- A hollow pivot for a small tilting camera head; the head's wires pass through it.
- Datum: inner face of the fixed fork, z pointing into the fork, mm.
- The head's side is a 3 mm printed nylon lid from z -4 to -1, with a 12 mm hole.
- The fork holds a 6801 bearing (12 × 21 × 5) at z 0 to 5. Its inner ring is about 14.9 mm across.
- Four thin wires and a 1.1 mm coax run through, and twist as the head tilts from -45 to 90 degrees.
- Load: about 2.5 N at rest, 50 N in a knock.
- Used outdoors. 150 needed a year.

The pivot has to join soft nylon to a precise bearing and keep the 1 mm gap between head and fork. A small turned sleeve in 6061 does all three.

Its journal is 12.01, a light press in the bearing's inner ring. The collar is 1 mm thick, which sets the gap, and 14.5 across, so that it touches the inner ring and not the outer. Behind it, an 11.7 spigot fills the lid's thickness. That leaves 0.15 mm all round for adhesive, which suits a printed hole better than a press fit.

The 8 mm bore gives the wires room to twist and still leaves 2 mm of wall under the bearing. Loads are so small that aluminium is ample. All diameters lie on one axis and can be turned from bar.

CAD program (build123d, mm):

```python
"""Tilt trunnion."""

from build123d import *

LEAD_IN = 0.4
SHAFT_FIT = 0.01


def steps(start, *lands, bore=False, lead=LEAD_IN):
    """A turned contour as (radius, z) points. Each land is (diameter, z of its end), or (diameter, z, end diameter) for a cone. Proud corners get a lead-in."""
    points, z, sign = [], start, -1 if bore else 1
    for k, (d, end, *cone) in enumerate(lands):
        r0, r1 = d / 2, (cone[0] if cone else d) / 2
        before = lands[k - 1][2 if len(lands[k - 1]) > 2 else 0] / 2 if k else None
        after = lands[k + 1][0] / 2 if k + 1 < len(lands) else None
        proud = lambda r, other: lead and not cone and (other is None or sign * (r - other) > 2 * lead)
        points += [(r0 - sign * lead, z), (r0, z + lead)] if proud(r0, before) else [(r0, z)]
        points += [(r1, end - lead), (r1 - sign * lead, end)] if proud(r1, after) else [(r1, end)]
        z = end
    return [p for k, p in enumerate(points) if k == 0 or p != points[k - 1]]


def bored(start, *lands, lead=LEAD_IN):
    return steps(start, *lands, bore=True, lead=lead)


TILT_TRUNNION = steps(-4, (11.7, -1), (14.5, 0), (12 + SHAFT_FIT, 5), lead=0.3), bored(-4, (8, 5))  # from the inner face of the yoke


def outline(corners, plane=Plane.XY):
    """A sketch through corners (x, y), or (x, y, radius) where it is rounded."""
    if sum(a[0] * b[1] - a[1] * b[0] for a, b in zip(corners, corners[1:] + corners[:1])) < 0:
        corners = corners[::-1]
    with BuildSketch(plane) as sketch:
        Polygon(*[c[:2] for c in corners], align=None)
        for corner in corners:
            if len(corner) > 2 and corner[2]:
                fillet(sketch.vertices().sort_by_distance((*corner[:2], 0))[0], corner[2])
    return sketch.sketch


def turned(outside, bore):
    back = bore[::-1] if bore else [(0, outside[-1][1]), (0, outside[0][1])]
    revolve(outline(outside + back, Plane.XZ), Axis.Z)


profile = TILT_TRUNNION

with BuildPart() as part:
    turned(*profile)

result = part.part
```
